The body of a robot's wrist joint holds the drive and joins the neighbouring link at a side port under a 28 N m peak; 9,000 a year. Heights are from the coupling face, and the body starts at 7 mm: a gear 70 mm across seats at 28.5 mm with eight M3 screws on a 64 mm circle, a seal plate 50.9 mm across ends at 31.5 mm, a motor 50 mm across at 47 mm and a 26 × 5 mm bearing at 56.5 mm, a circuit board lies at 72.5 mm, held by three M3 studs 29 mm out at 60°, 180° and 300° from the port, and a 4.9 mm brake pin slides below 54.5 mm, 28.5 mm out at 90°. The port's axis is at 47.3 mm and its face 47.35 mm out; it takes a 70.94 mm spigot, 6 mm long, with eight M3 screws on a 62 mm circle and an M3 alignment screw through its wall at the top, 3.2 mm behind the face. A cap on a gasket closes the body over the board.

Barrel and port both come out at 75 mm, which leaves 2.5 mm of wall round the gear's seat, and 1.7 mm at the barrel's mouth, where the casting is relieved. A thin tee with posts and ribs inside, 9,000 times a year, is a die casting: A380 with cores from the gear end, the cap end and the port, and 0.8° of draft.

Gear, seal plate, motor and bearing get smaller in that order, so their seats are bored from one end and share an axis. A snap ring groove below the bearing keeps it in. An inner sleeve, 2.5 mm thick at its top, holds the motor and grows a lobe for the brake pin, reamed to 5 mm for 17 mm.

The port's top reaches 84.8 mm, yet the board lies at 72.5 mm. A level rim would either cut the port or bury the board. I slant it by 23°, from 88 mm over the port down to 56 mm at the back, where the board is open to hands.

The model, in build123d:

```python
"""Small housing."""

import math
from functools import cache
from types import SimpleNamespace as Sizes
from build123d import *

PITCH = {2.5: 0.45, 3: 0.5, 4: 0.7, 6: 1, 8: 1, 12: 1.5}  # M8 and M12 are fine threads
BEARING_SLIP = 0.01
LEAD, STOCK, DRAFT = 0.4, 0.5, 0.8
TAPER = math.tan(math.radians(DRAFT))
SLANT = 23  # of the rim under the cap
RISE = math.tan(math.radians(SLANT))
FOOT, FLANGE_RIM, SPIGOT, ALIGN_AT = 7, 2, 6, 3.2
FOOT_RELIEF = 0.8  # of the barrel's mouth round the gear
WEB = 3
GEAR_WALL = 2.5
REAR_TOP = 2
BOSS_TOP = 3.5
BOARD_AT = 18
BOARD = 1.6
SPACER = 2
SINK = 3
SINK_AT = BOARD_AT + BOARD + SPACER
ENCODER_AT = SINK_AT + SINK
PILLAR = 5.8
LONG_STUD = 12
PIN_BORE = 5
PIN_SHANK = 16.5
PIN_AT = 3.7
SPRING_FITTED = 10
LARGE = Sizes(
    name="Large", r=58, port_z=65.2, port_x=70.65, rim_z=102, wall=3,
    cap=[(2.2, 55.4, 127, 0.075), (2.8, 54.5, 134.3, 0), (6, 43, 136.5, 0)], crown=139.5, cap_wall=2.5, label=(40, 108),
    screw=4, bolt_r=50, places=12, twist=12, spigot_r=55.5, keyhole=9, hub_r=45, bolt=16, crest_r=56.9, ring_neck=0.7,
    # size 25 strain wave gear
    gear_z=6, spline_top=16, race_z=18, hat_z=36.7, gear_top=40, pitch_r=32, spline_r=42.5, race_r=44, gear_r=55,
    spline_bolt_r=38.5, gear_bolt_r=51, gear_bolts=12, spline_bolts=16, spline_bolt=25, gear_bolt=30, gear_head="ISO4762", counterbore=8,
    # motor, shaft and cable tube
    stator_r=42.5, stator_z=45, stator_top=81, end_turn=6, gap_r=25, deck=87.5, lead_r=34, lead_slot=(17.5, 9),
    front=(6804, 20, 32, 7), rear=(6805, 25, 37, 7), steady=(6702, 15, 21, 4), front_z=-1, seal=(28, 35),
    rear_boss=Sizes(r=22, length=4), snap_ring=Sizes(groove=38.2, width=2.3, thick=1.5), wave=Sizes(width=3, strip=0.4, free=2.1, newtons=75),
    shaft_bore=16, cam_d=24, cam_flats=21, cam_top=18, collar_d=32, rotor_d=28, tail_d=22, tube=(15, 12), nose=10,
    # brake, encoders and board
    brake=(46, 90), lobe=10, arm_width=8.5, arm_root=10, shim_d=30, clutch_d=32, disc_spring=Sizes(strip=0.55, free=1.35, pair=1.55, newtons=240), circlip=(21, 1.2),
    magnet_d=34.5, sensor_r=13.5, disc_r=30, head_angle=-90, plate_r=38, board_r=49.5, plug_r=44, riser_r=51.7,
    post_r=46.5, posts=(45, 135, 225, 315), pad=(24, 8, 39), power_d=2.1, phase_d=2, loop=44.8, lead_angle=-6, risers=(0.5, -12, 9, 12),
    plugs=[("J1", "Spade lug", -16), ("J7", "Spade lug", -7), ("J2", "Spade lug", -25), ("J8", "Spade lug", -34),
           ("J3", "Bus plug", -58), ("J4", "Bus plug", 5), ("J5", "Large motor plug", 24), ("J6", "Encoder plug", -90)],
    rated=108, peak=150)
SMALL = Sizes(
    name="Small", r=37.5, port_z=47.3, port_x=47.35, rim_z=72, wall=2.5,
    cap=[(0.5, 36.6, 93, 0.04), (0.6, 36.2, 100.6, 0), (1, 27, 102.4, 0)], crown=104.5, cap_wall=2, label=(28, 78),
    screw=3, bolt_r=31, places=10, twist=15, spigot_r=35.5, keyhole=6.8, hub_r=27, bolt=14, crest_r=36.5, ring_neck=0.5,
    # size 14 strain wave gear
    gear_z=5, spline_top=11.5, race_z=13.5, hat_z=26, gear_top=28.5, pitch_r=18, spline_r=25, race_r=27, gear_r=35,
    spline_bolt_r=22, gear_bolt_r=32, gear_bolts=8, spline_bolts=8, spline_bolt=20, gear_bolt=20, gear_head="ISO7380", counterbore=6,
    # motor, shaft and cable tube
    stator_r=25, stator_z=32.5, stator_top=50.5, end_turn=3.5, gap_r=15, deck=54.5, lead_r=19.3, lead_slot=(9.6, 5.6),
    front=(6802, 15, 24, 5), rear=(6803, 17, 26, 5), steady=(6700, 10, 15, 4), front_z=-0.5, seal=(18, 24),
    rear_boss=Sizes(r=15.2, length=3), snap_ring=Sizes(groove=26.8, width=1.75, thick=1.2), wave=Sizes(width=2.4, strip=0.35, free=1.7, newtons=60),
    shaft_bore=11, cam_d=17, cam_flats=15.4, cam_top=12.5, collar_d=22, rotor_d=19, tail_d=15, tube=(10, 7), nose=5,
    # brake, encoders and board
    brake=(28.5, 90), lobe=8.4, arm_width=5, arm_root=4, shim_d=21, clutch_d=21, disc_spring=Sizes(strip=0.3, free=0.8, pair=0.95, newtons=65), circlip=(14.3, 1),
    magnet_d=30, sensor_r=11.2, disc_r=19, head_angle=-120, plate_r=23.5, board_r=31.3, plug_r=27, riser_r=32.8,
    post_r=29, posts=(60, 180, 300), pad=(16, 5, 26), power_d=1.7, phase_d=1.3, loop=42, lead_angle=13, risers=(-5, -2, -8, -11),
    plugs=[("J1", "Power plug", -1), ("J2", "Power plug", 19),
           ("J3", "Bus plug", -43), ("J4", "Bus plug", -30), ("J5", "Small motor plug", 39), ("J6", "Encoder plug", -120)],
    rated=11, peak=28)


def polar(r, angle, z=0.0):
    return Vector(r * math.cos(math.radians(angle)), r * math.sin(math.radians(angle)), z)


def spin(angle):
    return Rot(0, 0, angle)


def evenly(count):
    return [(k + 0.5) * 360 / count for k in range(count)]


def coupling_angles(s):
    """Evenly spaced, less the two places in line with the alignment screw."""
    return [k * 360 / s.places for k in range(s.places) if k % (s.places // 2)]


def port(s):
    return Pos(s.port_x, 0, s.port_z) * Rot(0, 90, 0)


def contour(profile):
    """Corners (r, z), (r, z, chamfer) or (r, z, -radius) as points (r, z, radius of the arc that ends there; + is clockwise)."""
    points = []
    for k, (r, z, *edge) in enumerate(profile):
        if not edge:
            points.append((r, z, 0))
            continue
        here = Vector(r, z)
        back, on = ((Vector(*profile[n % len(profile)][:2]) - here).normalized() for n in (k - 1, k + 1))
        leg = edge[0] if edge[0] > 0 else -edge[0] / math.tan(math.radians(back.get_angle(on)) / 2)
        start, end = here + back * leg, here + on * leg
        points += [(start.X, start.Y, 0), (end.X, end.Y, 0 if edge[0] > 0 else math.copysign(edge[0], back.cross(on).Z))]
    return points


def turned(profile):
    """A half section revolved about z."""
    points = contour(profile)
    with BuildPart() as part:
        with BuildSketch(Plane.XZ):
            with BuildLine():
                for start, end in zip(points[-1:] + points, points):
                    if end[2]:
                        RadiusArc(start[:2], end[:2], end[2])
                    else:
                        Line(start[:2], end[:2])
            make_face()
        revolve(axis=Axis.Z)
    return part.part


def ring(inner, outer, low, high):
    return turned([(inner, low), (outer, low), (outer, high), (inner, high)])


def drilled(points, way, d, depth):
    """A pattern of plain holes that enter at the points and run along way."""
    return Sizes(points=[Vector(p) for p in points], way=Vector(way), d=d, depth=depth, core=d, core_depth=depth, kind="drill")


def tapped(points, way, d, grip):
    """Tapped holes for screws that go grip deep; tap and drill each run two pitches further."""
    pitch = PITCH[d]
    return Sizes(**vars(drilled(points, way, d, grip + 2 * pitch)) | dict(core=d - pitch, core_depth=grip + 4 * pitch, kind="tap"))


def reamed(points, way, d, depth):
    return Sizes(**vars(drilled(points, way, d, depth)) | dict(core=d - 0.2, core_depth=depth + 0.7, kind="ream"))


def through(pattern, depth):
    """The same pattern with its core hole drilled on to depth."""
    return Sizes(**vars(pattern) | dict(core_depth=depth))


def bores(*patterns):
    """The room that hole patterns take."""
    rooms = []
    for p in patterns:
        step = [(p.d / 2, p.depth), (p.core / 2, p.depth)] if p.core < p.d else []
        hole = turned([(0, 0), (p.d / 2, 0), *step, (p.core / 2, p.core_depth), (0, p.core_depth)])
        rooms += [Plane(at, z_dir=p.way) * hole for at in p.points]
    return rooms


def rib(inner, outer, width, top, foot):
    """A drafted, round-ended rib along +x that stands on foot."""
    with BuildPart() as part:
        with BuildSketch(Plane.XY.offset(foot)):
            with Locations(((inner + outer) / 2, 0)):
                SlotCenterToCenter(outer - inner, width + 2 * abs(top - foot) * TAPER)
        extrude(amount=top - foot, taper=DRAFT)
    return part.part


def hoop(x, r, z, rise=0.0):
    """A section that is round seen from above and rises toward +x: its centre and two half axes."""
    return Vector(x, 0, z), Vector(r, 0, r * rise), Vector(0, r, 0)


def upright_hoop(x, r, z):
    return Vector(x, 0, z), Vector(0, 0, r), Vector(0, r, 0)


def blend(hoops, halves=(1, -1)):
    """The skin from the first section to the last; those between them pull it, and set its tangents."""
    weights = [[1, math.sqrt(0.5), 1]] * len(hoops)
    return [Face.make_bezier_surface([[c + v * side, c + u * half + v * side, c + u * half] for c, u, v in hoops], weights)
            for half in halves for side in (1, -1)]


def lid(section):
    centre, u, v = section
    plane = Plane(centre, x_dir=u, z_dir=u.cross(v))
    return Face(Wire.make_circle(v.length, plane) if math.isclose(u.length, v.length) else Wire.make_ellipse(u.length, v.length, plane))


def sewn(faces):
    return Solid(Shell(faces)).fix()


UP = (0, 0, 1)
DOWN = (0, 0, -1)


def seat_holes(s, seat):
    plane = Plane(seat)
    grip = s.bolt - SPIGOT - FLANGE_RIM - 0.5
    flat = plane.from_local_coords((0.4 - s.r, 0, -ALIGN_AT))
    return dict(coupling=tapped([plane.from_local_coords(polar(s.bolt_r, a, -SPIGOT)) for a in coupling_angles(s)], -plane.z_dir, s.screw, grip),
                spot=drilled([flat - plane.x_dir * 2], plane.x_dir, 6, 2),
                align=drilled([flat], plane.x_dir, 3.1, s.r - s.spigot_r))


def seat_recess(s):
    """What is machined from a cast seat: its face, and the recess with its lead-in."""
    return turned([(0, -SPIGOT), (s.spigot_r, -SPIGOT), (s.spigot_r, 0, LEAD), (s.r + 1, 0), (s.r + 1, 2), (0, 2)])


def seat_pocket_r(s):
    return s.spigot_r - STOCK - 0.3


def seat_core(s, depth):
    """The slide that forms a cast seat: the recess, and a pocket with a rib under each screw."""
    mouth = STOCK - SPIGOT
    with BuildPart() as core:
        with BuildSketch(Plane.XY.offset(mouth)) as pocket:
            Circle(seat_pocket_r(s))
            with Locations([spin(a) * Pos(s.bolt_r + 5, 0) for a in coupling_angles(s)]):
                SlotCenterToCenter(10, s.screw + 2.5, mode=Mode.SUBTRACT)
            fillet([v for v in pocket.vertices() if math.hypot(v.X, v.Y) > seat_pocket_r(s) - 0.1 and abs(v.Y) > 1], 1.5)
        extrude(amount=-depth - mouth, taper=DRAFT)
        add(turned([(0, mouth), (s.spigot_r - STOCK - 0.1, mouth), (s.spigot_r - STOCK + 0.2, STOCK), (0, STOCK)]))
    return core.part


def housing_skin(s):
    """Barrel and side port of one diameter, blended into a tee and cut off at a slant."""
    neck = s.port_x - 1
    foot, rim, mouth = hoop(0, s.r, FOOT), hoop(0, s.r, s.rim_z, RISE), upright_hoop(neck, s.r, s.port_z)
    faces = blend([mouth, hoop(0, s.r, s.port_z, 1), rim], [1])
    faces += blend([(mouth[0], -mouth[1], mouth[2]), hoop(0, s.r, s.port_z, -1), foot], [1])
    faces += blend([foot, rim], [-1])
    for y in (s.r, -s.r):
        curves = [Edge.make_bezier((neck, y, s.port_z), (0, y, s.port_z), (0, y, z)) for z in (FOOT, s.rim_z)]
        faces.append(Face(Wire([*curves, Edge.make_line((0, y, FOOT), (0, y, s.rim_z))])))
    with BuildPart() as skin:
        add(sewn([*faces, lid(foot), lid(rim), lid(mouth)]))
        add(port(s) * ring(0, s.r, -1, STOCK))
    return skin.part


def housing_seats(s):
    """Radius and floor of the seats for gear, seal plate, stator and rear bearing"""
    return [(s.gear_r, s.gear_top), (s.stator_r + 0.5, s.gear_top + 3), (s.stator_r, s.stator_top - s.end_turn), (s.rear[2] / 2 + BEARING_SLIP, s.deck + REAR_TOP)]


def motor_roof(s):
    """The underside of the deck, and of the rear bearing."""
    return s.deck + REAR_TOP - s.rear[3]


def snap_groove(s):
    """Root radius and flanks of the groove whose snap ring shuts the rear bearing in"""
    return s.snap_ring.groove / 2, motor_roof(s) - s.snap_ring.thick - 0.05, motor_roof(s) + 0.05


def gear_core(s):
    gear, _, stator, bearing = ((r - STOCK, z - STOCK) for r, z in housing_seats(s))
    roof, lip = motor_roof(s), s.rear[2] / 2 - 1.8
    boss, mouth = s.rear_boss.r, roof - s.rear_boss.length
    return turned([(0, FOOT - STOCK), (s.gear_r + FOOT_RELIEF, FOOT - STOCK), (s.gear_r + 0.25, s.gear_top - 9), (gear[0] + 0.1, s.gear_top - 8), (gear[0] - 0.1, gear[1]),
                   (stator[0] + 0.25, gear[1]), (stator[0] - 0.35, stator[1]), (s.stator_r - 1.3, stator[1]), (s.stator_r - 1.5, roof, -1),
                   (boss + 0.2, roof, -0.8), (boss, mouth), (bearing[0] + 0.2, mouth), (bearing[0] - 0.1, bearing[1]),
                   (lip, bearing[1]), (lip - 0.1, s.deck + BOSS_TOP), (0, s.deck + BOSS_TOP)])


def barrel_room(s):
    top, floor = s.rim_z + RISE * s.r + 1, s.gear_top + WEB
    return turned([(0, floor), (s.r - s.wall - (top - floor) * TAPER, floor, -1), (s.r - s.wall, top), (0, top)])


@cache
def motor_sleeve(name):
    """The stator's sleeve and the deck: bearing boss, lobe for the brake pin, pillars for the board, and a slot that passes the motor's plug"""
    s = SIZES[name]
    floor, boss = s.gear_top + 1, s.rear[2] / 2 + 2.5
    with BuildPart() as sleeve:
        add(turned([(0, floor), (s.stator_r + 2.5 + (s.deck - floor) * TAPER, floor), (s.stator_r + 2.5, s.deck), (boss + 0.2, s.deck),
                    (boss, s.deck + BOSS_TOP, -1), (0, s.deck + BOSS_TOP)]))
        add(spin(s.brake[1]) * rib(s.brake[0] - 6, s.brake[0], s.lobe, s.deck, floor))
        top = s.deck + BOARD_AT + STOCK
        with Locations([polar(s.post_r, a) for a in s.posts]):
            add(turned([(0, floor), (PILLAR / 2 + (top - floor) * TAPER, floor), (PILLAR / 2, top), (0, top)]))
        with BuildSketch(Plane.XY.offset(s.deck)):
            with Locations(polar(s.lead_r, s.lead_angle)):
                RectangleRounded(*s.lead_slot, 2, rotation=s.lead_angle + 90)
        extrude(amount=motor_roof(s) - s.deck, taper=DRAFT, mode=Mode.SUBTRACT)
    return sleeve.part


@cache
def cap_core(name):
    s = SIZES[name]
    with BuildPart() as core:
        add(barrel_room(s))
        add(motor_sleeve(name), mode=Mode.SUBTRACT)
        with Locations([spin(a) for a in (*s.posts, s.brake[1]) if 90 <= a <= 270]):
            add(rib(s.stator_r, s.r, 2, s.deck - 5, s.gear_top), mode=Mode.SUBTRACT)
        with Locations([spin(a) for a in evenly(s.gear_bolts)]):
            add(rib(s.stator_r, s.r, s.screw + 2.2, s.gear_top + 3.3 * s.screw, s.gear_top), mode=Mode.SUBTRACT)
    return core.part


@cache
def port_core(name):
    s = SIZES[name]
    cup = s.gear_top + 3.3 * s.screw
    with BuildPart() as core:
        add(port(s) * seat_core(s, s.port_x - 0.3 * s.r))
        add(turned([(0, 0), (s.gear_r + GEAR_WALL, 0), (s.gear_r + GEAR_WALL, cup), (s.r - 8, cup + 2), (0, cup + 2)]), mode=Mode.SUBTRACT)
        add(barrel_room(s), mode=Mode.SUBTRACT)
    return core.part


@cache
def housing_casting(name):
    s = SIZES[name]
    with BuildPart() as casting:
        add(housing_skin(s))
        add(motor_sleeve(name))
        for core in (cap_core(name), port_core(name), gear_core(s)):
            add(core, mode=Mode.SUBTRACT)
    return casting.part


def housing_holes(s):
    guide = reamed([polar(*s.brake, s.deck)], DOWN, PIN_BORE, PIN_SHANK + 0.5)
    return dict(gear=tapped([polar(s.gear_bolt_r, a, s.gear_top) for a in evenly(s.gear_bolts)], UP, s.screw, s.race_z + s.gear_bolt - s.gear_top),
                pillars=drilled([polar(s.post_r, a, s.deck + BOARD_AT + STOCK) for a in s.posts], DOWN, PILLAR + 1.2, STOCK),
                posts=tapped([polar(s.post_r, a, s.deck + BOARD_AT) for a in s.posts], DOWN, 3, LONG_STUD + BOARD_AT - ENCODER_AT),
                brake=through(guide, PIN_SHANK + SPRING_FITTED - PIN_AT), **seat_holes(s, port(s)))


SIZES = {s.name: s for s in (LARGE, SMALL)}
s = SMALL

with BuildPart() as part:
    add(housing_casting(s.name))
    gear, plate, stator, bearing = housing_seats(s)
    mouth = motor_roof(s) - s.rear_boss.length
    add(turned([(0, FOOT), (gear[0], FOOT), gear, (plate[0], gear[1], LEAD), plate, (stator[0], plate[1]), stator, (bearing[0] + LEAD, stator[1]),
                (bearing[0] + LEAD, mouth), (bearing[0], mouth + LEAD), bearing, (0, bearing[1])]), mode=Mode.SUBTRACT)
    add(ring(0, *snap_groove(s)), mode=Mode.SUBTRACT)
    add(port(s) * seat_recess(s), mode=Mode.SUBTRACT)
    add(bores(*housing_holes(s).values()), mode=Mode.SUBTRACT)

result = part.part
```
